Each end of a machine's roof needs a wall that lets daylight in.

- It stands between two aluminium posts, 38.1 mm square with 3 mm walls. Their facing sides are 613.8 mm apart.
- An aluminium edge profile lies above, its underside 156.8 mm over the posts' feet. Nothing lies below.
- The wall is welded to posts and profile, and its outer face is level with the posts.
- At least half of its area must let light through. A clear pane, 3 mm thick, is taped on from inside after painting and needs 12 mm of flat land all round.
- The pane weighs about 0.3 kg. There is no other load.
- 600 a year.

With posts at both ends and a profile on top, the wall needs no folds of its own for stiffness. It is a flat blank, laser-cut from 2.28 mm 5052-H32, an alloy that welds well and is not far from the posts' 3 mm wall.

It fills the frame at 613.8 x 156.8 mm. The window is 536 x 112 mm, about 62% of the area. That leaves 21 mm of metal below, 24 mm above and 39 mm at each side. After the 12 mm of tape land, at least 9 mm stays free at every edge, so the pane keeps off the weld beads.

Corners of 28 mm radius spare the pane and the sheet any sharp notch.

The part in FreeCAD (millimetres):

```python
"""Short wall."""

import FreeCAD as App
import Part
from FreeCAD import Vector

BACK = Vector(0, 1, 0)

HEIGHT = 1120
BEAM_Z = 850
BEAM_H = 76.2
ROOF = (795, 345)
ROOF_H = HEIGHT - BEAM_Z - BEAM_H
ROOF_POST = 38.1
RIM_H = 37
WALL_H = ROOF_H - RIM_H
WALL_T = 2.28
ROOF_WINDOWS, ROOF_WINDOW_Z = ((1364, 112, 8), (536, 112, 28)), 77
WALL_L = tuple(2 * (half - ROOF_POST) for half in ROOF)


def roof_window(side):
    width, height, radius = ROOF_WINDOWS[side]
    corner = Vector(-width / 2, 0, ROOF_WINDOW_Z - height / 2)
    window = Part.makeBox(width, WALL_T, height, corner)
    corners = [e for e in window.Edges if abs(e.tangentAt(e.FirstParameter).dot(BACK)) > 0.99]
    return window.makeFillet(radius, corners)


wall = Part.makeBox(WALL_L[1], WALL_T, WALL_H, Vector(-WALL_L[1] / 2, 0, 0))
wall = wall.cut(roof_window(1))

result = wall
Part.show(result)
```
